- Two of these hold a small convex mirror over an upward-looking camera, which sees all round a robotic mower through it.
- Datum: r from the lens axis, z from the top of the camera housing; mm.
- Foot: a mortise through the 2.5 thick roof, 4.1 long (r 19.45 to 23.55) and 2.5 wide.
- Head: the mirror's round holder, 28 across, from z 45 to 48.6. It has radial slots 2.5 wide, open from r 10 outward.
- The two arms stand 35° either side of rearward.
- Keep clear: the lens opening, r 9.5, and the view up to the mirror, 19 across.
- A clear dome closes over it, about 51 above the roof near the axis.
- Carries about 5 g between the two, shaken by driving.
- Should hide as little of the picture as possible.
- 10,000 a year, bonded at both ends.

Whatever stands between mirror and garden is a blind strip, so the arm is a flat blade set edge-on to the lens axis. Its inner edge, the nearest to the mirror, sets the width of the strip: at 2.4 mm thick and about 29 mm out, it hides 2.4 / 29 rad, or roughly 5°. Higher up that edge curves in and the strip widens: to 2.4 / 24 rad, or roughly 6°, at z 41, where the mirror looks out level, and to 2.4 / 14 rad, or roughly 10°, at the holder's rim.

A thin blade is weak sideways but stiff in its own plane. The two planes are 70° apart, so each arm braces the other.

The outline bows outward from the foot to r 35 and back in to r 10 under the dome, clear of the lens's view. It tapers from 7 mm wide at the foot to 4 mm high at the head, where the load is least. A tenon 4 mm long and 2.5 mm deep fills the roof's mortise and sets position and angle while the adhesive cures.

PC-ABS is rigid and bonds well. The flat shape needs only a two-plate mould, and the gate mark disappears on the tenon.

The model, in CadQuery:

```python
"""Mirror arm, lying flat: x is r, out from the lens axis; y is the height over the housing; z = 0 halves its thickness."""

import cadquery as cq

ARM_T = 2.4
ARM_OUT = [(25, 0), (29, 12), (35, 27), (32, 41), (22, 48), (10, 49)]  # radius, height over the housing
ARM_IN = [(18, 0), (23, 13), (29, 27), (27, 38), (20, 43), (10, 45)]
ARM_TENON = (ARM_IN[0][0] + 1.5, ARM_OUT[0][0] - 1.5)

arm = (
    cq.Workplane("XY")
    .moveTo(*ARM_OUT[0])
    .spline(ARM_OUT[1:], includeCurrent=True)
    .lineTo(*ARM_IN[-1])
    .spline(ARM_IN[-2::-1], includeCurrent=True)
    .lineTo(ARM_TENON[0], 0)
    .lineTo(ARM_TENON[0], -2.5)
    .lineTo(ARM_TENON[1], -2.5)
    .lineTo(ARM_TENON[1], 0)
    .close()
    .extrude(ARM_T / 2, both=True)
)

result = arm
```
